- Job: the end piece between a robot's shoulder housing and its upper-arm tube.
- Datum: the coupling face with the housing; distances run toward the tube.
- Housing: 148 mm outside. Its face has sixteen V hollows, 2 mm deep, flanks 30° to the face, from 110 to 119 mm across. A pilot of 102 mm outside and 94 mm inside stands 2.5 mm into this part.
- A V clamp with 30° flanks grips a 119 mm lip on each side. It reaches in to 114 mm across and out to 6.5 mm.
- A flat rubber ring over the clamp seals against a shoulder at 7 mm.
- Tube: 108 mm outside, starting at 38 mm. Its bore is 100.6 mm for 31 mm, with a keyway 3.03 mm wide and 1.6 mm deep in the first 5 mm. The keyway must line up with a V hollow.
- Wires pass through the middle.
- Load: 555 N m bending when the brake slips.
- 5,000 a year.

Bending of 555 N m enters at a narrow neck under the clamp and leaves through a thin glued sleeve, so I keep the metal between them solid. Behind the pilot's recess the bore is 94 mm throughout, the same as the housing's mouth. The 113 mm neck then has a 9.5 mm wall and bears 555,000 / 73,800 = 7.5 MPa before the notch effect. Radii of 1 mm ease its corners. The lap's root, 3.2 mm thick, bears 555,000 / 23,000 = 24 MPa.

From the 148 mm rim a cone runs down to the tube's 108 mm. The lap is 100.4 mm across and 30 mm long, with 0.1 mm for adhesive all round. Averaged over its length, the bond's edge shear is 555,000 / (π x 50.2² x 30) = 2.3 MPa.

A 3 mm pin, 3 mm into the lap, fits the keyway. Its hole is reamed in a jig that sits on the teeth, which ties the tube's angle to the joint.

The piece is turned from thick 6061-T6 tube, its teeth are milled, and it is anodised.

CAD program (build123d, mm):

```python
"""Shoulder flare."""

from math import acos, cos, radians, sin, tan
from types import SimpleNamespace as Sizes
from build123d import *

WALL = 3.5
FLANK, LIP, TEETH, TOOTH, HOLLOW, PILOT = 30, 2.8, 16, 1.5, 2, 2.5  # clamped faces
RELIEF = 0.2
NECK_FILLET = 1
SPIGOT = 8
KEY_D = 3
PLATE_FLANGE, PLATE_SPIGOT, PLATE_LIP, WAVE = 4, 3.5, 1.5, 1  # rear plate, and the fitted height of a wave spring
BOARD = 1.6
BOARD_POST = 13
BAR_REACH = 47
RING = 3
READER = 1.5
COLLAR = 4.2
SETTING = 0.5
SLIDE_RING = 1
DOWEL_FIT = 0.03
HEAVY = Sizes(name="Heavy", journal=12.5, hollow=10, seat=12, nose=11, rotor=14, bearing="6805", race=14.4, bearing_r=18.5, bearing_w=7, preload=60,
              seal=16, nose_seal=14, seal_w=4, tube=9.5, way=8, hub=14, shim=20, lining=21, ring_in=14.5, ring=22.5, pole=2, tracks=4, pin=30)


def joint_size(**given):
    """A joint's own frame: origin where its axis meets the port's, z toward the cap, the port along x. Stacks up the inside from the output."""
    j = Sizes(**given)
    j.seal_z = j.end - SLIDE_RING * j.clamped
    j.dowels = circle_of(j.ring_circle, 2, 180 / j.ring_count)
    j.dowel_z = j.ring_z - j.screw - 1
    j.bearing_z = j.ring_z + j.ring_w
    j.brim_z = j.bearing_z + j.bearing_w
    j.web_z = j.brim_z + j.brim_w
    j.floor_z = j.web_z + j.web
    j.hub_z = j.floor_z - j.shaft.bearing_w - WAVE - j.shaft.seal_w - 2.5
    j.stack_z = j.floor_z + 1.5 + j.coil
    j.lead_z = j.stack_z + j.stack + j.coil
    j.barrel_z = j.lead_z + 1.5 + PLATE_SPIGOT
    j.plate_z = j.barrel_z + PLATE_FLANGE
    j.rear_z = j.plate_z - PLATE_LIP - j.shaft.bearing_w
    j.board_z = j.plate_z + BOARD_POST
    j.deck_z = j.board_z + BOARD
    j.boss_z = j.face - (TOOTH if j.clamped else SPIGOT - 0.4)
    j.tube_z = j.deck_z + READER + RING + COLLAR - SETTING
    j.jacks = circle_of((j.shaft.seat + j.pitch_r) / 2, 2)
    j.disc = j.r - WALL - 0.6
    j.posts = [polar(j.r - 8, angle) for angle in j.post_angles]
    j.bar = min(j.posts[0][0], BAR_REACH)
    j.heat_posts = [(x, y) for x, y, _ in j.bridges if j.shaft is HEAVY]
    j.lead, j.lead_notch = polar(*j.lead_at), 3 * j.lead_pitch + 2
    return j


def polar(r, angle):
    return r * cos(radians(angle)), r * sin(radians(angle))


def circle_of(r, count, first=0):
    return [polar(r, first + 360 * k / count) for k in range(count)]


LARGE = joint_size(
    name="Large", r=74, end=-80, face=-88, port=88, half=7, rim=54.5, slant=17.5, top=94, dome=600, apex=95, post_angles=(30, -30, 90, -90, 150, -150),
    clamped=True, lip=59.5, waist=56.5, teeth=55.2, pilot=51, mouth=47, port_wall=9, clamp_screw=(6, 25), clamp_at=65.5, clamp_seat=10,
    gear=32, gear_r=71, gear_circle=66, gear_first=15, split=58, ring_r=55, ring_circle=50, ring_count=12, pitch_r=40.6, cord=1.5, land=56.5, seal=4, dowel=24,
    ring_z=-72, ring_w=14, bearing_w=24, brim_w=4, web=10, screw=5, gear_screw=40, ring_screw=30, ring_grip=7,
    shaft=HEAVY, stator=50, gap=30, stack=30, coil=6, front_post=25, back_post=18, brake_spring=(0.7, 450),
    notch=(60, -18), tube_plug=(60, -2), tube_bus=(60, 9), port_plug=(17, -32), port_bus=(27, -14.5), motor_plug=(-41, -18), lead_at=(44, 160), lead_pitch=3,
    shunts=[(-50, -14, 90), (-41, -25, -90)], bridges=[(-53, 0, 180), (-39, -38, 0), (-24, -28, -90)], capacitors=[(x, y) for x in (-27, -12, 3) for y in (-38, -51)],
    plugs=("XT30", "XT30", "MR30"), amps=14, gauge=16, tube_slack=(24, 37), port_slack=(33, 29), motor_lead=37,
    grams=dict(stator=1290, rotor=490, ring=440, flexspline=260, generator=400, inner=900, outer=900), motor="3.3 N m, peak 8 N m", gear_limits=(281, 484, 892), rated=265, peak=330, speed=120)
UPPER_R = 54
UPPER_WALL = 4
SHOULDER_END = 38
SOCKET, SOCKET_BORED, SOCKET_PLAY = 30, 0.3, 0.1  # bonded lap inside a tube
LAP_KEY_Z = 3


def eased(points, closed=True):
    """An outline of (u, v), (u, v, chamfer) or (u, v, -radius) corners, as a list of (point, centre of the arc that ends there or None)."""
    out = []
    for k, corner in enumerate(points):
        here = Vector(corner[:2])
        if len(corner) == 2 or not closed and k in (0, len(points) - 1):
            out.append((here, None))
            continue
        back, on = ((Vector(points[n % len(points)][:2]) - here).normalized() for n in (k - 1, k + 1))
        half = acos(back.dot(on)) / 2
        leg = corner[2] if corner[2] > 0 else -corner[2] / tan(half)
        centre = None if corner[2] > 0 else here + (back + on).normalized() * leg / cos(half)
        out += [(here + back * leg, None), (here + on * leg, centre)]
    return out


def outline(points, plane=Plane.XZ):
    """The face inside an outline; on XZ it is the half section of a turned piece, as (radius, z)."""
    path, edges = eased(points), []
    for (a, _), (b, centre) in zip(path[-1:] + path, path):
        if centre is not None:
            edges.append(Edge.make_three_point_arc(a, centre + (a + b - centre * 2).normalized() * (a - centre).length, b))
        elif (a - b).length > 1e-6:
            edges.append(Edge.make_line(a, b))
    return plane * Face(Wire(edges))


def ring_section(inner, outer, low, high, edge=0):
    return [(r, z, edge) if edge else (r, z) for r, z in ((inner, low), (outer, low), (outer, high), (inner, high))]


def drill(points, d, start, end, plane=Plane.XY):
    """Holes square to a plane, between two heights above it."""
    with Locations(plane.offset((start + end) / 2)), Locations(*points):
        Cylinder(d / 2, abs(end - start), mode=Mode.SUBTRACT)


def lip_section(j):
    """From the coupling face, at 0, over the clamp's flank to the waist."""
    return [(j.lip, 0), (j.lip, LIP), (j.waist, LIP + (j.lip - j.waist) * tan(radians(FLANK)))]


def toothed_section(j):
    """The pilot's recess, the ridge that the teeth are milled from, and the lip."""
    return [(j.pilot + 0.1, PILOT + 0.5), (j.pilot + 0.1, RELIEF, 0.6), (j.teeth, RELIEF), (j.teeth, -TOOTH), (j.lip, -TOOTH), *lip_section(j)[1:]]


def neck_section(j):
    """The clamp's groove in a casting or a tube's end, from the lip to the shoulder."""
    *_, lip, root = lip_section(j)
    return [lip, (*root, -NECK_FILLET), (j.waist, j.half, -NECK_FILLET), (j.r, j.half)]


def cut_teeth(j, face):
    """Leaves V teeth of the ridge; face is the coupling face, its z pointing into the metal."""
    root, crest = ((HOLLOW + h) / tan(radians(FLANK)) for h in (RELIEF, -TOOTH))
    tooth = Solid.extrude(outline([(-root, RELIEF), (-crest, -TOOTH), (crest, -TOOTH), (root, RELIEF)], Plane.YZ.offset(j.teeth - 2)), (10, 0, 0))
    ridge = Solid.revolve(outline(ring_section(j.teeth - 0.1, j.lip + 1, -TOOTH, RELIEF)), 360, Axis.Z)
    add([face * gap for gap in ridge.cut(*[tooth.rotate(Axis.Z, 360 * k / TEETH) for k in range(TEETH)]).solids()], mode=Mode.SUBTRACT)


def radial_plane(face, angle, z):
    """Its z points outward from the face's axis."""
    return Plane(face.location * Rot(0, 0, angle) * Pos(0, 0, z) * Rot(0, 90, 0))


def lap_r(r, wall):
    return r - wall + SOCKET_BORED - SOCKET_PLAY


def flare_section(j, r, wall, length, rim, cone):
    """A tube's toothed end: a rim of the joint's diameter, a cone down to the tube, and the lap that is bonded into it.
    It is solid behind the neck, so that the arm's moment runs straight from the lip into the tube"""
    lap, top, bore = lap_r(r, wall), j.half + rim, r - wall - 3
    outside = [*toothed_section(j)[:-2], *neck_section(j), (j.r, top, -3), (r, top + cone, -10), (r, length), (lap, length), (lap, length + SOCKET, 1)]
    taper = [(bore, j.half + bore - j.mouth, -3), (j.mouth, j.half)] * (bore > j.mouth)
    return [*outside, (bore, length + SOCKET, 0.5), *taper, (j.mouth, PILOT + 0.5)]


SHOULDER_FLARE = flare_section(LARGE, UPPER_R, UPPER_WALL, SHOULDER_END, 2.5, 21)


def lap_key(length, angle=0):
    return radial_plane(Plane.XY, angle, length + LAP_KEY_Z)


j = LARGE
section = SHOULDER_FLARE
length = SHOULDER_END

with BuildPart() as piece:
    revolve(outline(section), Axis.Z)
    cut_teeth(j, Plane.XY)
    drill([(0, 0)], KEY_D - DOWEL_FIT, 0, j.r, lap_key(length))

result = piece.part
```
